Buyers screw their own small camera to this part on the table, then snap it onto a tilting holder. One per product, 10,000 products a year, for indoor use.

Datum: middle of the lower edge.
- Cameras up to 20 g with M2 screws and nuts, on 21 mm across by 12.5 to 13.5 mm high, or on 28 x 28 mm with a 32 mm square board. Other patterns may follow.
- Holder: two ribs, 6 mm either side of the middle, support the back.
- A lip 1.3 mm deep hooks over the lower edge, leaving a gap of 2.15 mm.
- Two sprung walls pass through the part, between 8.2 and 25.1 mm up. Their outer faces are 16.3 mm from the middle. Their barbs point inward, with tips 14.1 mm from the middle, and should overlap the part by 0.65 mm. The walls spring outward by that much on fitting. They stand up to 5.9 mm in front of the part.
- The part is hooked in at 30° and swung down.

Only the larger camera needs a third dimension, which loose spacers give it, so this is a flat plate, laser-cut from 2 mm black acrylic. At exactly 2 mm that fits the 2.15 mm gap under the lip with 0.15 mm of play, and a new camera pattern needs only a new cutting file. Extruded sheet varies by about 10%, though, and at 2.2 mm it would jam; cast sheet varies more. So the sheet is bought extruded and measured, and none over 2.1 mm is cut.

The plate is 40 x 35 mm. Its eight holes are 2.5 mm for M2 screws. The four for 21 mm are set 13 mm apart in height, and their slack covers 12.5 to 13.5 mm. Both patterns share the height of their top row, 31.7 mm up.

The slots' inner edges are at 14.75 mm, which gives the barbs their 0.65 mm. The slots are 2.5 mm wide, so a wall sprung outward to 16.95 mm still clears the outer edge at 17.25. They run from 7.7 to 27.7 mm up, longer than the walls.

A 28 x 28 mm camera can't be screwed flat to the plate: its board reaches 16 mm from the middle, over the barbs and walls, which stand up to 5.9 mm in front. So four M2 spacers, 7 mm long and 4 mm across, are packed with each plate, and hold the board 1.1 mm clear of the walls. Four M2 x 14 screws and nuts come with them, and the heads go at the back: 2.1 mm of plate, 7 mm of spacer, a 1.6 mm board and a 1.6 mm nut take 12.3 mm of the 14. All these are bought, so the model below is the plate alone.

Acrylic is brittle, so the slots' corners are rounded to 0.5 mm, and at least 2 mm of material stays between any opening and the plate's edge.

The model, in build123d:

```python
"""Camera plate. x runs up from the lower edge. The barbs of the clip walls hook over the slots' inner edges."""

from build123d import *

PLATE_W, PLATE_H, PLATE_T, PLATE_R = 40, 35, 2, 0.5
CAMERA_HOLE, CAMERA_TOP, CAMERA_SMALL, CAMERA_LARGE = 2.5, 3.3, (13, 21), 28  # the large one stands on 7 mm spacers, clear of the clip walls
PLATE_SLOT_X, PLATE_SLOT_L, PLATE_SLOT_W = 17.7, 20, 2.5
PLATE_SLOT_Y = 14.75  # the slots' inner edges, on which the barbs bear
CAMERA_HOLES = [(PLATE_H - CAMERA_TOP - i * down, j * across / 2) for down, across in (CAMERA_SMALL, (CAMERA_LARGE, CAMERA_LARGE)) for i in (0, 1) for j in (-1, 1)]

with BuildPart() as plate:
    with BuildSketch():
        RectangleRounded(PLATE_H, PLATE_W, PLATE_R, align=(Align.MIN, Align.CENTER))
        with Locations(*CAMERA_HOLES):
            Circle(CAMERA_HOLE / 2, mode=Mode.SUBTRACT)
        with Locations(*[(PLATE_SLOT_X, side * (PLATE_SLOT_Y + PLATE_SLOT_W / 2)) for side in (-1, 1)]):
            RectangleRounded(PLATE_SLOT_L, PLATE_SLOT_W, PLATE_R, mode=Mode.SUBTRACT)
    extrude(amount=PLATE_T)

result = plate.part
```
